The moving contact arm of a 15 A DC boat switch. Datum: the knife edge on which it rocks; y along the arm, z up.

- Two fixed prongs, 6.2 mm apart inside and 10.4 mm outside, end in square corners that point straight up: the knife edge. They bring the current. Below the edge they stand at y = 0.8 to 1.6.
- It tips 12° to either side, and must neither slide off nor bind.
- A roller, 1.6 mm wide, presses down on it with up to 16 N and runs up to 3.4 mm to either side of the edge. Its underside runs 3.2 mm below the edge.
- A swinging stem, 6.4 mm thick, comes down on the centreline to just above the edge.
- A contact rivet with a 2.5 mm shank and 5 mm face points down at y = −9.
- A post stops the underside at y = 6.
- 80,000 a year.

Current must cross from a knife edge into a moving arm, so the arm is brass C260, 0.8 mm thick and silver plated. A progressive die pierces it and folds it up.

The track hangs 3.2 mm below the edge and is 5.8 mm wide, which leaves 0.2 mm a side between the prongs. It runs from y = −12, past the contact, to y = 6 at the post. At the rivet's 2.6 mm hole, 3.2 x 0.8 = 2.56 mm² carries 15 A, or 5.9 A/mm².

Two hangers rise from the track's sides at y = −6.5 to −3, clear of the prongs, and reach over the edge. They stand 7.4 mm apart, so the stem fits between them. Their vees open at 124° over the prongs' 90° corners. That allows 17° of tilt each way where 12° is used, and the slopes keep the arm centred.

CAD program (CadQuery, mm):

```python
"""Seesaw. The origin is the knife edge, in the vees of two hangers. The roller's axle runs 1.2 below it, so the seesaw
cannot rest level: it stays put until the roller has passed under the edge, and then snaps over."""

import cadquery as cq
from math import cos, radians, tan

TAB_T = 0.8
CONTACT_HOLE = 2.6
CONTACT_AT = 9
DIE_R = 0.4
SEESAW_W, SEESAW_NOSE, SEESAW_TAIL, DROP = 5.8, 12, 6, 3.2  # its track hangs this far under the knife edge
HANGER_ROOT, HANGER_END, HANGER_TOP, VEE = (-6.5, -3), 1.6, 1.6, 28
BEND_R = 0.8

VEE_TOP = DIE_R / cos(radians(VEE)) - DIE_R
HANGER = [  # y and z, from the top of its bend and round the vee
    (HANGER_ROOT[0], BEND_R - DROP), (HANGER_ROOT[0], HANGER_TOP), (HANGER_END, HANGER_TOP),
    *((y, VEE_TOP - abs(y) * tan(radians(VEE))) for y in (HANGER_END, 0, HANGER_ROOT[1])), (HANGER_ROOT[1], BEND_R - DROP)]

seesaw = (
    cq.Workplane("XY", origin=(0, 0, -DROP))
    .moveTo(0, (SEESAW_TAIL - SEESAW_NOSE) / 2)
    .rect(SEESAW_W, SEESAW_NOSE + SEESAW_TAIL)
    .moveTo(0, -CONTACT_AT)
    .circle(CONTACT_HOLE / 2)
    .extrude(-TAB_T)
)

wall = (
    cq.Workplane("YZ", origin=(SEESAW_W / 2 + BEND_R, 0, 0))
    .polyline(HANGER)
    .close()
    .extrude(TAB_T)
    .edges("|X and (not <Z)")
    .fillet(DIE_R)
)
bend = (
    cq.Workplane("XY", origin=(SEESAW_W / 2, 0, BEND_R - DROP))
    .moveTo(BEND_R + TAB_T / 2, sum(HANGER_ROOT) / 2)
    .rect(TAB_T, HANGER_ROOT[1] - HANGER_ROOT[0])
    .revolve(90, (0, 0, 0), (0, 1, 0))
)
hanger = wall.union(bend)

result = seesaw.union(hanger).union(hanger.mirror("YZ"))
```
